- Keeps two 3 mm frame plates of a drone 54 mm apart, at the side between the front and rear arms.
- Datum: midway between the plates, on the line of the two bolts; x outward, y rearward, z up.
- Two M5 bolts run vertically through both plates, 34 mm apart, at y = ±17. The part must not crush under them.
- A 3 mm guard plate lies against the outer side, its inner face at x = 8. It is held by two M3 screws at y = −27, z = ±8.
- An 8 mm hose passes on the inner side; stay outside x = −14. The plates' edge is at x = 11. Along y there is room from −60 to 50.
- Rain, spray chemicals, rotor vibration.
- 10,000 a year, two for each aircraft.

This is a column with two bolts through it and a small plate on its side, and its section can stay the same from end to end. An extrusion in 6063-T6 gives the 54 mm height straight from the die. Sawing to 62 mm, drilling and anodising finish it.

The section is 16 mm wide with two chambers. Its 2 mm side walls carry the clamping: 2 × 2 × 62 = 248 mm², so each kilonewton from the bolts adds only 4 MPa. A 2 mm web across the middle ties the tall walls together against buckling. A solid bar would weigh three times as much for strength that nothing here uses.

The corners of both chambers are bevelled 1 mm inward, which thickens the top and bottom walls where the bolts bend them. Corners that flare outward as far would leave such a wall 1 mm thick beside the side walls instead of 2, with sharp notches.

The length reaches past the bolts far enough to put the guard's two M3 threads in the outer wall. Two millimetres gives them four turns, enough for a light guard. The outline and the holes are symmetrical about mid-height, so the same piece turned over serves the other side.

CAD program (CadQuery, mm):

```python
"""Deck spacer. Its y is the brief's less 99: the bolts stand at y = -116 and -82."""

import cadquery as cq

CLEAR = {3: 3.4, 4: 4.5, 5: 5.5}
SOCKET_HIGH = 27
BEAM_WIDE = 16
BEAM_WALL = 2
SPACER_Y = (-132, -70)
SPACER_BOLTS = (-116, -82)
GUARD_SCREW = (-126, 8)


def prism(wide, high, z=0):
    """A bar along the spacer's length, centred at height z, its long edges bevelled."""
    return (
        cq.Workplane("XZ", origin=(0, SPACER_Y[1], z))
        .rect(wide, high)
        .extrude(SPACER_Y[1] - SPACER_Y[0])
        .edges("|Y")
        .chamfer(1)
    )


void_high = SOCKET_HIGH - BEAM_WALL - 1
length = prism(BEAM_WIDE, 2 * SOCKET_HIGH)
for s in (1, -1):
    length = length.cut(prism(BEAM_WIDE - 2 * BEAM_WALL, void_high, s * (1 + void_high / 2)))

bolts = (
    cq.Workplane("XY")
    .pushPoints([(0, y) for y in SPACER_BOLTS])
    .circle(CLEAR[5] / 2)
    .extrude(SOCKET_HIGH + 1, both=True)
)

y, z = GUARD_SCREW
guard_screws = (
    cq.Workplane("YZ", origin=(BEAM_WIDE / 2, 0, 0))
    .pushPoints([(y, z), (y, -z)])
    .circle(3 / 2)
    .extrude(-2 * BEAM_WALL)
)

result = length.cut(bolts).cut(guard_screws)
```
